Behind a robot's skirt, near each front corner, sits an infrared obstacle sensor. It needs a dark red window that hides it and passes its light.
- The skirt wall there is upright and round: outer radius 238 mm about the upright line through the middle of the drive wheels' axle, 3 mm thick.
- Each opening runs straight fore and aft. It is centred 155 mm from the robot's middle line. Measured 125 mm ahead of the axle it is 63 × 19 mm with 3 mm corners, and it narrows forward by 0.6° a side.
- The window goes in from behind, must lie flush outside, and must not be pushed out inward by a knock or a cleaning cloth.
- Wiped daily with disinfectant.
- Two a robot, 4,000 a year; left and right openings are mirror images.

A flat pane can't lie flush in a round wall, so this one is moulded to the 238 mm radius, in a copolyester of a grade for hospital disinfectants, coloured to pass infrared. Acrylic wouldn't stand the daily wiping: disinfectants with alcohol craze it, first where moulding or the bond leaves it under stress.

The pane is 1.5 mm thick. Round it a rim runs back through the wall, with 0.15 mm of play to the opening on each side and the same 0.6° draft, so it seats as it is pushed forward. At each end a lap lies behind the wall, about 6 mm long at the inboard end and 8.5 mm at the outboard end, measured along the wall. It stops the pane at the flush position and gives the adhesive its area. That bond is what resists a push from outside. Above and below there is no real lap, which keeps the window low.

The back is hollowed, so that the sensor looks through 1.5 mm only and the thickness stays even for moulding.

Top and bottom are alike. Turned over, the same piece fits the other side, and one mould serves both.

CAD program (FreeCAD, mm):

```python
"""Red window, of disinfectant-proof copolyester that passes infrared. A pane that fills the opening flush, with a lap behind the wall at each end."""

import math

import FreeCAD as App
import Part
from FreeCAD import Vector

WALL = 3
POD_R = 238
RED_X, RED_Z = (124, 186), (72, 90)
LENS_T = 1.5


def rounded_rectangle(width, height, radius, y):
    """A closed wire across y, centred on the middle of the red window."""
    corners = []
    for side, end, start in [(1, 1, 0), (-1, 1, 90), (-1, -1, 180), (1, -1, 270)]:
        x = sum(RED_X) / 2 + side * (width / 2 - radius)
        z = end * (height / 2 - radius)
        angles = [math.radians(start + a) for a in (0, 45, 90)]
        corners.append([Vector(x + radius * math.cos(a), y, z + radius * math.sin(a)) for a in angles])
    edges = []
    for corner, following in zip(corners, corners[1:] + corners[:1]):
        edges.append(Part.Arc(*corner).toShape())
        edges.append(Part.LineSegment(corner[2], following[0]).toShape())
    return Part.Wire(edges)


def red_opening(wider=0, higher=0):
    """The outline of a red window, drafted toward the front. Its origin is level with its middle."""
    width = RED_X[1] - RED_X[0] + 1 + wider
    height = RED_Z[1] - RED_Z[0] + 1 + higher
    radius = 3 + higher / 2
    draft = 85 * math.tan(math.radians(0.6))
    back = rounded_rectangle(width, height, radius, -125)
    front = rounded_rectangle(width - 2 * draft, height - 2 * draft, radius - draft, -125 - 85)
    return Part.makeLoft([back, front], True, True)


def layer(outer, inner):
    """A ring about z, between two depths below the pod's surface."""
    base = Vector(0, 0, -20)
    return Part.makeCylinder(POD_R - outer, 40, base).cut(Part.makeCylinder(POD_R - inner, 40, base))


pane = layer(0, WALL + 1).common(red_opening(-0.3, -0.3))
lap = layer(WALL + 0.1, WALL + LENS_T).common(red_opening(10, 0.7))
hollow = layer(LENS_T, 2 * WALL).common(red_opening(-3.3, -3.3))

result = pane.fuse(lap).removeSplitter().cut(hollow).removeSplitter()
Part.show(result)
```
